- Takes the upper end of a relief valve's spring, keeps the spring centred, and limits how far the valve opens.
- Datum: the spring's upper end.
- Spring: 53 outside, 44 inside, 47 long when the valve is shut. It pushes with 365 N shut and 402 N fully open, and goes solid at about 32.
- Valve disc: its upper face is 47 below the datum when shut. It must stop after rising 5.
- Centre: a 28 mm shank runs through, with a 35 mm head above that this part bears against. The head's underside is 4 above the datum.
- Surroundings are oily exhaust gas at 5 to 80 C.
- Make 600 a year.

A flanged sleeve covers all three duties in one piece. It is turned from bar in free-cutting steel, since nothing is welded to it.

The flange is 54 across and 4 thick, just wider than the spring. Its 29 bore clears the shank by 0.5 a side and leaves a 3 mm wide ring for the 35 mm head to bear on.

Below the flange a skirt, 42 across, runs inside the spring with 1 mm clearance all round. It is 42 long, so its end sits 5 above the closed disc and becomes the stop. The spring is then 42 long, 10 clear of solid. The skirt wall is 6.5, which gives a broad face for the disc to strike. The outer edges at both ends have 0.5 chamfers.

The model, in CadQuery:

```python
"""Spring cap. Its skirt centres the spring and stops the disc at full lift."""

import cadquery as cq

EDGE = 0.5
LIFT = 5
GUIDE_BORE = 29
SPRING_L = 47
SPRING_CAP_D, SPRING_CAP_T, SKIRT_D = 54, 4, 42
SKIRT_L = SPRING_L - LIFT

result = (
    cq.Workplane("XY")
    .circle(SPRING_CAP_D / 2)
    .extrude(SPRING_CAP_T)
    .faces("<Z")
    .workplane()
    .circle(SKIRT_D / 2)
    .extrude(SKIRT_L)
    .edges("<Z or >Z")
    .chamfer(EDGE)
    .faces(">Z")
    .workplane()
    .hole(GUIDE_BORE)
)
```
